- Job: carry 5.6 Nm from a gear wheel out through a machine wall to a clamped hub, at 44 rpm, in both directions.
- Datum: wall face, z = 0; the hub is on the minus side.
- Hub: clamps on a plain 10 h7 shaft, 13 mm free length; 150 N sideways at z -13.
- Splash ring gripping a 10 mm shaft, z -5.8 to -2.8.
- Ball bearing 10 × 22 × 6, z 1 to 7, pressed on; it takes outward thrust.
- Gear wheel, bore 12, z 13.5 to 29.5, with a 4 × 4 × 12 key centred at z 21.5. Tooth force 414 N at z 24.5.
- Plain bronze bearing, bore 8.0, z 30.2 to 37.2, loaded with 372 N. A 0.5 shim lies between it and the wheel.
- Splashed water outside, grease inside. 5,000 a year.

The shaft is turned from 42CrMo4, which can be hardened where the bronze bearing runs. It is 58.2 mm long and ends at z -21, leaving 15.2 mm free beyond the splash ring.

The diameters step up to a collar and down again, so each neighbour slides on from its own end. From the front: 9.99 for the hub, 10.005 for the bearing, a 12.5 shoulder behind it, and a 14 mm collar. From the rear: a 7.97 stub, then 12.01 for the wheel, which stops against the collar.

The keyway is 3.98 wide, so the key sits tight, and 2.5 deep. Counting the section there as 9.5 mm round, 372 N × 9.2 mm gives 41 MPa in bending and 5.6 Nm gives 33 MPa in torsion. That is about 70 MPa combined, low for this steel.

Centre holes at both ends let journal, seats and stub be ground on one axis.

The model, in CadQuery:

```python
"""Output shaft."""

from math import radians, tan
import cadquery as cq

OUTPUT_BEARING = 1
POST_A = 18.3
WHEEL_W = (6, 4.5, 6, 10)
WASHER_T = 0.5
GEAR_PLAY = 0.3
JOURNAL_D = 9.99
SHAFT_OUT = 21
OUTPUT_SEAT, OUTPUT_BEARING_W, SHOULDER_D, COLLAR_D, COLLAR_T = 10.005, 6, 12.5, 14, 2  # 6900 on k5
WHEEL_BORE = 12
WHEEL_SEAT = 12.01
WHEEL_HUB_L = 6
KEY_W = 4
KEY_L = 12
KEY_SEAT = 3.98
KEY_IN = 2.5
STUB_D = 7.97
END_PLAY = 0.2
BRIDGE_T = 7
CENTRE_D = 2
THIRD_AT = POST_A + WASHER_T + GEAR_PLAY
WHEEL_L = WHEEL_HUB_L + WHEEL_W[3]
WHEEL_AT = THIRD_AT + 0.4 - WHEEL_HUB_L
KEY_AT = WHEEL_AT + WHEEL_L / 2
BRIDGE_AT = WHEEL_AT + WHEEL_L + WASHER_T + END_PLAY


def turned(profile):
    """Revolves (radius, z) points about z."""
    return cq.Workplane("XZ").polyline(profile).close().revolve(360, (0, 0), (0, 1))


def centre_hole(d, end, way):
    return turned([(0, end), (d / 2, end), (0, end + way * d / 2 * tan(radians(60)))])


def output_profile():
    """(radius, z) up to the collar from the front end, and from the rear."""
    journal, seat, wheel, stub = (d / 2 for d in (JOURNAL_D, OUTPUT_SEAT, WHEEL_SEAT, STUB_D))
    shoulder, collar, step, end = OUTPUT_BEARING + OUTPUT_BEARING_W, WHEEL_AT - COLLAR_T, WHEEL_AT + WHEEL_L, BRIDGE_AT + BRIDGE_T
    return ([(journal - 0.3, -SHAFT_OUT), (journal, 0.3 - SHAFT_OUT), (journal, OUTPUT_BEARING), (seat, OUTPUT_BEARING), (seat, shoulder),
             (SHOULDER_D / 2, shoulder), (SHOULDER_D / 2, collar), (COLLAR_D / 2, collar)],
            [(stub - 0.3, end), (stub, end - 0.5), (stub, step), (wheel - 0.3, step), (wheel, step - 0.8), (wheel, WHEEL_AT), (COLLAR_D / 2, WHEEL_AT)])


(front, rear), end = output_profile(), BRIDGE_AT + BRIDGE_T
key = (
    cq.Workplane("ZX", origin=(0, WHEEL_BORE / 2 - KEY_IN, KEY_AT))
    .slot2D(KEY_L, KEY_SEAT)
    .extrude(KEY_W)
)
shaft = (
    turned([(0, -SHAFT_OUT), *front, *rear[::-1], (0, end)])
    .cut(key)
    .cut(centre_hole(CENTRE_D, -SHAFT_OUT, 1))
    .cut(centre_hole(CENTRE_D, end, -1))
)

result = shaft
```
